A foam filter mat, 320 × 218 × 12 mm, stands against the outside of a compressor's base. Six uprights hold it from the front and from below; please design the upright. We need 9,000 a year.

Measure from the wall's outer face and from the mat's underside. Four horizontal wires, 3 mm thick, press the mat to 10 mm. Their axes are 11.5 mm off the wall, at heights of 20.5, 113.5, 182.5 and 202.5 mm. Your part crosses all four on their outer side and may sink 0.3 mm into them where they are joined.

The mat is pulled out upward every month for washing, so nothing may close the top. It goes back damp, in a workshop with wood dust. The floor is 16.5 mm under the mat.

The wire must tie four crossing wires together and give the mat something to stand on, while the top stays open. One bent wire does both: a straight upright with a foot turned in under the mat.

It is 3 mm mild steel wire, bent once through 90° on a 6 mm centreline radius, and zinc plated after the grid is welded, so the weld spots are covered too.

- **Foot:** its axis lies 1.5 mm under the mat, so the wire's top touches the foam. The upright's axis stands 11.5 + 3 − 0.3 = 14.2 mm off the wall. The foot reaches 13.5 mm in from there and ends 0.7 mm short of the wall, so it supports nearly the mat's whole thickness without scraping the paint.
- **Top:** the wire ends 2 mm above the highest crossing axis. That leaves 0.5 mm beyond the crossing wire's edge, so the weld has full contact.

The model, in FreeCAD:

```python
"""Grid rib. An upright wire whose foot turns in under the mat.

The origin is where the axes of upright and foot would cross, 14.2 mm off the wall
and 1.5 mm under the mat; y points to the wall and z up. RIB_ZS are heights over the floor.
"""

import FreeCAD as App
import Part
from FreeCAD import Vector

WIRE_D = 3
WIRE_R = 6
RIB_ZS = (15, 221)
RIB_FOOT = 13.5

height = RIB_ZS[1] - RIB_ZS[0]

upright = Part.makeCylinder(WIRE_D / 2, height - WIRE_R, Vector(0, 0, WIRE_R))
foot = Part.makeCylinder(WIRE_D / 2, RIB_FOOT - WIRE_R, Vector(0, WIRE_R, 0), Vector(0, 1, 0))

section = Part.Face(Part.Wire(Part.makeCircle(WIRE_D / 2, Vector(0, 0, WIRE_R))))
bend = section.revolve(Vector(0, WIRE_R, WIRE_R), Vector(1, 0, 0), 90)

result = upright.multiFuse([bend, foot]).removeSplitter()
Part.show(result)
```
